A 60 kW light oil burner heats the zinc pot of a die casting machine. Its waste gas leaves through the furnace's deck, and this part leads it up.

- It stands on a flat steel flange, 142 mm across and 8 mm thick, with an 83 mm hole for the gas.
- Four M10 bolts hold the flange on a 114 mm circle. Their heads leave a circle of 95 mm free round the hole.
- Beside it is the open pot, whose collar ends 120 mm above the flange. The gas must come out at least 500 mm above that collar.
- The machine's height limit is 1365 mm above the flange.
- The gas is hotter than the melt, which has 430 °C. The part carries only itself.
- Make 120 a year.

A straight piece of standard steel tube does this job: 89 mm outside, with a 3 mm wall. Its 83 mm bore matches the flange's hole, so there is no step to slow the gas or collect soot. The outside stays 3 mm clear of the bolt heads. The weld round the tube's foot lies in that gap, and a usual 3 mm fillet would fill it. Beside the four heads the weld must be no wider than 2.5 mm, or be ground back to that, which leaves them free to turn.

The tube is 660 mm long. It ends 540 mm above the pot's collar and far below the height limit.

S235 welds easily to the flange. It scales in hot gas, and the 3 mm wall is a reserve for that. Strength isn't the question, as the tube weighs only 4.2 kg. Stainless steel would last longer, but a plain tube is cheap to replace with its flange.

The tube is sawn square at both ends, so it stands upright on the flange and can be welded all round. It has no bend or cap, and the saw is the only machine it needs.

CAD program (CadQuery, mm):

```python
"""Flue."""

import cadquery as cq

FLUE_D = 89
FLUE_H = 660
FLUE_T = 3

outside = FLUE_D
inside = FLUE_D - 2 * FLUE_T
length = FLUE_H

result = cq.Workplane("XY").circle(outside / 2).circle(inside / 2).extrude(length)
```
